This part carries a motor's power connector and houses its four 3.6 mm leads where they turn into the frame, sealed to IP67 by a 1.5 mm rubber gasket on the frame, a 0.8 mm one under the connector's flange and a seal washer under each screw head, and earthed through the frame. The frame has a bare flat seat 54 mm high; measured from the connector's axis, the frame ends 29 mm to the rear, a 24 × 23 mm lead window is centred 9 mm to the rear, an M5 earth screw sits 6 mm forward and 16 mm up, and four M3 threads form a 31.75 mm square. The connector has a 41.3 mm square flange with holes on that same square, and a rear barrel of up to 32.2 mm that reaches 10 mm inwards with its solder cups; plan for 3,000 a year and for knocks in transport.

The box is a hollow shape with posts inside, which die casting in A380 gives in one piece with 3 mm walls. Its foot is 58 × 50 mm, as long as the frame's end allows, so it covers window and earth screw. Above 11 mm it tapers to 42 mm square, just wider than the connector's flange.

At 25.5 mm high it leaves about 16 mm below the solder cups for the leads to turn. The top hole is 33.2 mm, 0.5 mm clear of the barrel all round.

Connector and frame share one screw square, so four long M3 screws hold both. Each runs through a post that ends in a milled foot on the bare seat. The feet earth the box and take the clamp load. The wall around them is cut back by 1.2 mm, which squeezes the gasket by a fifth and no further.

CAD program (CadQuery, mm):

```python
"""Power box. Its four milled feet stand on the frame's bare seat, which earths it.

Z is the connector's axis, outward from the seat at z = 0; X runs forward along the motor and Y up.
"""

from math import radians, tan
import cadquery as cq

STOCK = 0.6  # on die-cast faces that are machined
DRAFT_OUT, DRAFT_IN = 1.5, 3
CLEAR = {2: 2.4, 2.5: 2.9, 3: 3.4, 4: 4.5, 5: 5.3, 6: 6.6, 12: 13.5}
GASKET_GAP = 1.2
BOX_L, BOX_W, BOX_KNEE, BOX_H, BOX_TOP, BOX_WALL, BOX_ROUND = 58, 50, 11, 25.5, 42, 3, 3  # the whole gasket lies on the frame
BOX_POST_D = 7
FOOT_PLAY = 0.3
POWER = dict(flange=41.3, holes=31.75, thread=34.9, tail=32.2, pin=3.6)  # MS3102E22-22P, 1 3/8-18 UNEF; the tail is the largest rear barrel of shell size 22


def lean(height, angle=DRAFT_IN):
    return abs(height) * tan(radians(angle))


POWER_HOLE_D = POWER["tail"] + 1
BOX_REBATE = (BOX_L - 2 * (BOX_WALL + FOOT_PLAY), BOX_W - 2 * (BOX_WALL + FOOT_PLAY), 2)  # outside this the wall is cut back for the gasket


def power_box_casting():
    def hood(wall, top, corner):
        knee = 2 * lean(BOX_KNEE, DRAFT_IN if wall else DRAFT_OUT)
        sections = [
            cq.Sketch()
            .rect(length - 2 * wall, width - 2 * wall)
            .vertices()
            .fillet(corner)
            .reset()
            .moved(cq.Location((0, 0, z)))
            for z, length, width in (
                (-STOCK, BOX_L, BOX_W),
                (BOX_KNEE - wall / 3, BOX_L - knee, BOX_W - knee),
                (top, BOX_TOP + wall, BOX_TOP + wall / 2),
            )
        ]
        return cq.Workplane("XY").placeSketch(*sections).loft(ruled=True)

    roof = BOX_H - BOX_WALL
    posts = (
        cq.Workplane("XY", origin=(0, 0, roof))
        .rarray(POWER["holes"], POWER["holes"] + BOX_POST_D, 2, 2)
        .slot2D(2 * BOX_POST_D + 1, BOX_POST_D + 1, 90)
        .extrude(-roof - STOCK, taper=2)
    )
    room = hood(BOX_WALL, roof, BOX_ROUND / 2).faces(">Z").edges().fillet(1).cut(posts)
    power_hole = cq.Solid.makeCone(
        POWER_HOLE_D / 2 + 0.3, POWER_HOLE_D / 2, BOX_WALL + STOCK, cq.Vector(0, 0, roof)
    )
    return hood(0, BOX_H + STOCK, BOX_ROUND).cut(room).cut(cq.Workplane(obj=power_hole))


machined = cq.Workplane("XY").box(2 * BOX_L, 2 * BOX_W, BOX_H, centered=(True, True, False))
rebate_length, rebate_width, rebate_round = BOX_REBATE
gasket = (
    cq.Workplane("XY")
    .box(2 * BOX_L, 2 * BOX_W, GASKET_GAP, centered=(True, True, False))
    .cut(
        cq.Workplane("XY")
        .box(rebate_length, rebate_width, GASKET_GAP, centered=(True, True, False))
        .edges("|Z")
        .fillet(rebate_round)
    )
)

box = (
    power_box_casting()
    .intersect(machined)
    .cut(gasket)
    .copyWorkplane(cq.Workplane("XY", origin=(0, 0, BOX_H)))
    .rarray(POWER["holes"], POWER["holes"], 2, 2)
    .hole(CLEAR[3])
)

result = box
```
